- **Purpose:** backs the end of an outer transformer coil on the side where no core yoke lies behind it. Each outer coil needs one at the top and one at the bottom.
- **Datum:** the outer limb's axis; distances run outward from it, away from the core.
- **Support:** the flanges of two earthed steel clamps, front and back. Each flange is 50 mm wide, and 212 mm lies between them. The lower clamps end at 140 mm.
- **Coil side:** a pressboard ring that reaches out to 142 mm, parallel to the flanges and 28 mm from them.
- **Oil:** the ring's slots up to 111 mm must stay open. The slot from 123 to 131 mm may be partly covered.
- **Load:** part of the coil's endwise clamping force, and of its thrust in a short circuit. The thrust is still to be tested.
- **Conditions:** mineral oil up to 90 °C, next to a 10 kV winding.
- **Volume:** 1,200 a year.

The batten bridges the gap from a 10 kV coil's end to earthed steel, so it must insulate as well as carry load. Densified wood does both in hot oil, and a plain length can be sawn from a planed batten without any tooling.

It is 28 mm high, which fills the gap between flange and ring. Any less would leave the coil's flank unsupported.

The length is 312 mm: the 212 mm between the clamps and the full 50 mm of flange at each end. It thus has the whole width of each flange to bear on.

The width is 26 mm, from 113 to 139 mm out. The inner edge clears the slots that must stay open by 2 mm, and the outer edge still lies on the lower clamps, with 1 mm to spare.

It has no holes or notches, which would weaken it in the free span. The same piece fits all four places.

The part in OpenSCAD (millimetres):

```openscad
// End batten. Lies across the clamps' ends, and backs an outer coil where no yoke does.
// The origin is the middle of the face that lies on the ring, 126 mm out from the limb's axis.
// x runs outward, and the code calls the 26 mm along it length; y runs from clamp to clamp, and the 312 mm along it are called width.

$fn = 96;

BASE_H = 80;
PAN_T = 5;  // bears the relief pressure and the oil's head
FLOOR_Z = BASE_H + PAN_T;
BUFFER_GAP = 6;  // core and coils squeeze a rubber ring on each pin to this, so that the cover alone lands on steel
WINDOW_H = 470;
PACKETS = [[140, 100], [130, 128], [115, 154], [95, 176], [70, 192], [40, 206]];  // sheet width, stack over both packets
CORE_W = PACKETS[0][0];
CORE_STACK = PACKETS[len(PACKETS) - 1][1];
FOOT_T = 12;
FOOT_Z = FLOOR_Z + BUFFER_GAP;
FOOT_TOP = FOOT_Z + FOOT_T;
FOOT_PAD_T = 4;
PAD_T = 3;
CORE_Z = FOOT_TOP + FOOT_PAD_T;
MID_Z = CORE_Z + CORE_W + WINDOW_H / 2;
CLAMP_H = 120;
CLAMP_W = 50;
CLAMP_Y = CORE_STACK / 2 + PAD_T;
LOWER_CLAMP_Z = FOOT_TOP + CLAMP_H / 2;
COIL_H = 450;
RING_T = 6;
BLOCK_T = MID_Z - COIL_H / 2 - RING_T - LOWER_CLAMP_Z - CLAMP_H / 2;
PACKING_W = 26;
END_BATTEN_L = 2 * (CLAMP_Y + CLAMP_W);
length = PACKING_W;
width = END_BATTEN_L;
height = BLOCK_T;

linear_extrude(height = height)
    square([length, width], center = true);
```
